- Two of these bring the light of status lamps on a circuit board to the underside of a quadcopter.
- Datum: top of the boss in the belly, on the hole's axis.
- Boss: 4.4 mm across; its hole runs 2.2 mm down to the belly's outer face and widens from 2.43 to 2.48 mm.
- The circuit board faces the boss 5.3 mm up. The lamp under it takes up to 1 mm of that and must not be touched.
- The part is dropped in from the board side and must not fall through; its visible end should be flush.
- No load but its own weight and knocks from the ground.
- Needed: 400,000 a year.

Clear polycarbonate carries the light and stands knocks, and a small moulding gives both polished ends straight from the tool.

The guide is a rod 6.2 mm long, of 2.4 mm diameter above the boss and 2.3 mm in its hole. A collar 3.6 mm across and 1.0 mm thick rests on the boss, so the part can't drop through and its depth is set without a gauge. It also offers a face for glue.

Below the collar the rod runs 2.2 mm, flush with the belly, and its end is bevelled by 0.3 mm to enter the hole easily. At the full 2.4 mm, this lower rod would have only 0.03 mm of play at the top of the hole. Rod and hole may each be off by about 0.05 mm as moulded, so some guides would be up to 0.07 mm too thick to drop in. The lower rod is therefore 2.30 mm across at the collar and narrows to 2.26 mm at the bevel, which leaves at least 0.03 mm of play and gives it draft. Above, it reaches 4.0 mm toward the lamp and stops 1.3 mm short of the board: close enough to catch most of the light, clear of the lamp. The upper rod narrows by 0.1 mm in radius for draft. Parting and gate belong at the collar, where a mark doesn't disturb the light.

The part in OpenSCAD (millimetres):

```openscad
// Light guide. Stands on z = 0 with its collar.

$fn = 96;

THIN = 1.0;
GUIDE_D = 2.4;
GUIDE_COLLAR_D = 3.6;
GUIDE_SEAT_Z = 7.5;
GUIDE_TOP_Z = 11.5;
GUIDE_STEM_D = 2.3;  // below the collar: drops into a 2.43 hole with both parts off by 0.05
GUIDE_TIP_D = 2.26;
BELLY_Z = 5.3;

r = GUIDE_D / 2;
collar = GUIDE_COLLAR_D / 2;
below = BELLY_Z - GUIDE_SEAT_Z;
above = GUIDE_TOP_Z - GUIDE_SEAT_Z;
stem = GUIDE_STEM_D / 2;
tip = GUIDE_TIP_D / 2;

module guide() {
    rotate_extrude()
        polygon([
            [0, below],
            [tip - 0.3, below],
            [tip, below + 0.3],
            [stem, 0],
            [collar, 0],
            [collar, THIN],
            [r, THIN],
            [r - 0.1, above],
            [0, above]
        ]);
}

guide();
```
